This is the floor of a mobile robot's cabinet; 200 a year, at most 13 kg. Origin at the middle; seen from the nose, x right, y aft; mm.

- The surrounding skin's inside is R498.5 about (0, 33) at the nose, R2898.5 about (∓2587, 0), R98.5 about (±195.5, ±316), R78.5 about (±150, 348), and flat at y = 426.5, joined by tangents.
- Two 40 mm aluminium rails lie on the floor at x = ±165, from y = −412 to 225, and carry the arm's legs. M8 bolts pass at (±165, ±205) and clamp rails and floor to 40 mm posts below.
- From below, M8 screws pass the rails and enter legs at (±165, −392) and (±165, −172), and M6 screws enter pillars at (±250, ±318).
- Cable bundles rise through 90 mm grommets at (0, −135) and (0, 200).
- Rods with 15 mm heads lift out at (±205, ±62).
- Units of 10.6 kg in all stand on 3 mm ears, with M5 × 10 screws at: (±255, −80±62), (−250, 215±62), (250, 185±102), (−122, 270±29), (±72, 270±29), (±100±31, 180), (0, 35±92), (±117, 342), (±87, −230), (120, 262±37), (−255, −195±31), (−255, 68±62).

One flat plate can locate everything, so nothing is bent or welded. The mass limit settles the material: about 0.5 m² of 8 mm steel would weigh 31 kg, and aluminium 5052 weighs about 11.

The rails carry the arm, so the thickness comes from the screws. A countersunk M8 head is 5 mm deep, so 8 mm leaves 3 mm of plate beyond it. The M5 screws pass a 3 mm ear and then hold in 7 mm of thread cut straight into the plate, which saves thirty nuts that nobody could reach from below.

The outline stays 0.5 mm inside the skin, so the hood drops over it. Laser cutting makes the outline and holes in one setting; tapping and countersinking follow. The rod holes are 19 mm, 2 mm clear all round the 15 mm heads. Countersinks keep the underside flat.

The model, in CadQuery:

```python
"""Tray. The cabinet's floor."""

import math
import cadquery as cq

CLEAR = {2.5: 2.9, 3: 3.4, 4: 4.5, 5: 5.5, 6: 6.6, 8: 9}  # ISO 273 clearance holes
SUNK_HEAD = 2.24  # ISO 10642, in diameters
NOSE_Y, NOSE_R = 467, 500
HALF_WIDTH, SIDE_R = 313, 2900
CORNER_X, CORNER_Y, CORNER_R = 195.5, 316, 100
TAIL_X, TAIL_Y, TAIL_R = 150, 428, 80
POST_X, POST_Y = 165, 205
ROD_X = 205
ROD_Y = 62
ROD_HEAD = 15
SKIN_T = 1.5
TRAY_T = 8
LEG_Y = 110
PILLAR_AT = (250, 318)
DUCTS, DUCT_D = ((0, -135), (0, 200)), 90
EAR = 14
ON_TRAY = {
    "Wheel drive": ((110, 40, 80), (7, 1), ((255, -80, 90), (-255, -80, 90))),
    "Safety controller": ((110, 90, 70), (7, 3), ((-250, 215, 90),)),
    "Navigation computer": ((190, 90, 55), (6, 2), ((250, 185, 90),)),
    "Contactor": ((44, 40, 60), (2, 2), ((-122, 270, 90), (-72, 270, 90), (72, 270, 90))),
    "Precharge relay": ((48, 36, 35), (3, 1), ((-100, 180, 0),)),
    "Arm controller": ((170, 270, 150), (8, 1), ((0, 35, 90),)),
    "Terminal rail": ((220, 44, 42), (10, 2), ((0, 342, 0),)),
    "Converter": ((160, 80, 40), (2, 1), ((0, -230, 0),)),
    "Main fuse": ((60, 26, 32), (3, 1), ((120, 262, 90),)),
    "Charge fuse": ((48, 36, 35), (3, 1), ((100, 180, 0),)),
    "Brake relay": ((48, 36, 60), (3, 1), ((-255, -195, 90),)),
    "Radio": ((110, 70, 30), (2, 1), ((-255, 68, 90),)),
}
ARM_Y = -282


def polar(centre, r, angle):
    return (centre[0] + r * math.cos(math.radians(angle)), centre[1] + r * math.sin(math.radians(angle)))


def plan_arcs(inset=0):
    """(centre, radius, from, to) of each arc of the plan, anticlockwise from the nose; a tangent joins each to the next."""
    right = [(0, NOSE_R - NOSE_Y, NOSE_R), (CORNER_X, -CORNER_Y, CORNER_R), (HALF_WIDTH - SIDE_R, 0, SIDE_R), (CORNER_X, CORNER_Y, CORNER_R), (TAIL_X, TAIL_Y - TAIL_R, TAIL_R)]
    arcs = right + [(-x, y, r) for x, y, r in right[:0:-1]]
    normals = [math.degrees(math.atan2(b[1] - a[1], b[0] - a[0]) - math.acos((a[2] - b[2]) / math.dist(a[:2], b[:2]))) for a, b in zip(arcs, arcs[1:] + arcs[:1])]
    return [((x, y), r - inset, start, start + (end - start) % 360) for (x, y, r), start, end in zip(arcs, normals[-1:] + normals, normals)]


def plan(inset=0):
    arcs = plan_arcs(inset)
    outline = cq.Workplane("XY").moveTo(*polar(*arcs[0][:3]))
    for (centre, r, start, end), after in zip(arcs, arcs[1:] + arcs[:1]):
        outline = outline.threePointArc(polar(centre, r, (start + end) / 2), polar(centre, r, end))
        outline = outline.lineTo(*polar(after[0], after[1], end))
    return outline.close()


def ear_holes():
    return [polar((x, y), side * (size[0] + EAR) / 2, turn) for size, _, places in ON_TRAY.values() for x, y, turn in places for side in (1, -1)]


result = (
    plan(SKIN_T + 0.5)
    .extrude(TRAY_T)
    .faces(">Z")
    .workplane(origin=(0, 0, 0))
    .pushPoints(DUCTS)
    .hole(DUCT_D)
    .rarray(2 * POST_X, 2 * POST_Y, 2, 2)
    .hole(CLEAR[8])
    .rarray(2 * ROD_X, 2 * ROD_Y, 2, 2)
    .hole(ROD_HEAD + 4)  # the guide rods lift through here when a wheel module is changed
    .pushPoints(ear_holes())
    .hole(5)
    # the legs and the pillars are screwed on from below
    .faces("<Z")
    .workplane(origin=(0, ARM_Y, 0))
    .rarray(2 * POST_X, 2 * LEG_Y, 2, 2)
    .cskHole(CLEAR[8], SUNK_HEAD * 8, 90)
    .faces("<Z")
    .workplane(origin=(0, 0, 0))
    .rarray(2 * PILLAR_AT[0], 2 * PILLAR_AT[1], 2, 2)
    .cskHole(CLEAR[6], SUNK_HEAD * 6, 90)
)
```
